A lever swings on an air motor, and this block sets where it halts. It stands on a circular track with a slot 5.8 mm wide on a 17 mm radius, between lips 3 mm thick. An M4 x 16 screw clamps it with 4.2 kN to a nut, 3 mm thick, under the lips. Take that screw's axis and the track's face as datum, with x outward along the halted lever and y away from it. The lever's face is then at y = -6.7. An M3 adjusting screw with a soft pad, 6 mm across, meets it at x = 5, 4.3 mm above the track; the pad reaches back to y = -2.6 and needs some room for adjustment. A locknut bears on the far side. Blows reach 320 N along y at the pad, 19.4 mm from the lever's axis; at the clamp screw, on the 17 mm radius, that makes 365 N along the track. Dry, indoor use under a cover; 1,500 a year.

Friction must hold the blow, so the block needs a flat foot on both lips and a hard pull from its screw. At a friction of 0.15, 4.2 kN holds 630 N. The screw's head then presses with at least 170 MPa, so I mill the block from C45 steel and zinc plate it.

The height is 10 mm: with 3 mm of lip and 3 mm of nut, that uses the screw's 16 mm exactly. A curved tongue, 5.7 mm wide and 1.5 mm deep, keeps the block on its radius as it slides.

The wall for the adjusting screw runs from y = -1.7 to 2.9. That gives 4.6 mm of M3 thread, about nine turns, and 0.9 mm between the pad and the wall. The pad's rim, at x = 2, meets the slope beside the wall sooner, at y = -2.1, which leaves 0.5 mm for fine setting. The clamp hole is 4.2 mm. It leaves only 0.8 mm of wall at the back and toward the pad, which I accept to keep the block short round the track.

The model, in OpenSCAD:

```openscad
// Left stop.

$fn = 96;

STOP_R = 17;
STOP_SLOT = 5.8;
STOP_SCREW = 3;
STOP_SCREW_R = 19.4;
STOP_SCREW_Z = 4.3;
CLAMP_SCREW = 4;
CLAMP_OFF = 9;
CLAMP_ALONG = sqrt(STOP_R^2 - CLAMP_OFF^2);
STOP_H = 10;
STOP_TONGUE = 1.5;
STOP_FACE = -1.7;
STOP_BACK = 2.9;
TONGUE_W = STOP_SLOT - 0.1;
STOP_OUTLINE = [
    [-6, -1.4], [-4, -4.2], [-0.1, -4.2], [2.4, STOP_FACE],
    [8, STOP_FACE], [8, STOP_BACK], [-1.7, STOP_BACK]
];  // stands on both lips
eps = 0.01;

// Adjusting screw's thread, from its mouth in the back of a stop.
module stop_thread(hand) {
    translate([STOP_SCREW_R - CLAMP_ALONG, hand * STOP_BACK, STOP_SCREW_Z])
        rotate([hand * 90, 0, 0])
            translate([0, 0, -eps])
                cylinder(d = STOP_SCREW, h = STOP_BACK - STOP_FACE + 2 * eps);
}

hand = 1;

module outline() {
    polygon([for (p = STOP_OUTLINE) [p.x, hand * p.y]]);
}

// tongue that runs in the track
module tongue() {
    intersection() {
        translate([-CLAMP_ALONG, -hand * CLAMP_OFF])
            difference() {
                circle(STOP_R + TONGUE_W / 2, $fn = 360);
                circle(STOP_R - TONGUE_W / 2, $fn = 360);
            }
        outline();
    }
}

difference() {
    union() {
        linear_extrude(STOP_H) outline();
        translate([0, 0, -STOP_TONGUE])
            linear_extrude(STOP_TONGUE + eps) tongue();
    }
    translate([0, 0, -STOP_TONGUE - eps])
        cylinder(d = CLAMP_SCREW + 0.2, h = STOP_TONGUE + STOP_H + 2 * eps);
    stop_thread(hand);
}
```
